The electronics housing on the back of a therapy glove is open underneath, and sweat comes up through the knit. We need something to close it.

The housing's underside measures 29.2 × 22.2 mm with 3.1 mm corners, and its rim is 1.2 mm wide all round. Inside, two screw heads end 0.1 mm above the plane of that rim, so nothing may stand up into the housing.

A hook pad is stuck to your part's lower face, and holds the housing to the glove. It is peeled off now and then. A technician must be able to take your part off to reach the two screws. We build 50 housings a year.

With only 0.1 mm under the screw heads, the closure has to lie wholly below the rim, so it is a flat sheet without a lip or plug.

I use PET film, which keeps sweat out and cuts cleanly on the laser. It is held by peelable tape, so it comes off for the screws.

The sheet is 0.5 mm thick in all. It takes the housing's full outline, 29.2 × 22.2 mm with 3.1 mm corners. That uses the whole 1.2 mm rim for the tape, leaves no edge standing out to catch, and gives the hook pad the largest area to stick to. It has no holes.

The tape on the rim must hold better than the hooks let go, or the housing will come away from its floor. That is to be tried.

CAD program (CadQuery, mm):

```python
"""Pod floor. Z = 0 is its lower face, which takes the hook pad; the housing's rim lies on its upper face, at Z = 0.5."""

import cadquery as cq

BOARD_L = 26
BOARD_W = 19
BOARD_R = 1.5
POD_WALL = 1.2
POD_PLAY = 0.4
POD_L, POD_W = BOARD_L + 2 * (POD_PLAY + POD_WALL), BOARD_W + 2 * (POD_PLAY + POD_WALL)
POD_R = BOARD_R + POD_PLAY + POD_WALL
FLOOR_T = 0.5  # a film on peelable tape, which keeps sweat from the board; under it, hook tape: the pod lifts off the glove
thickness = FLOOR_T

sole = (
    cq.Workplane("XY")
    .box(POD_L, POD_W, thickness, centered=(True, True, False))
    .edges("|Z")
    .fillet(POD_R)
)

result = sole
```
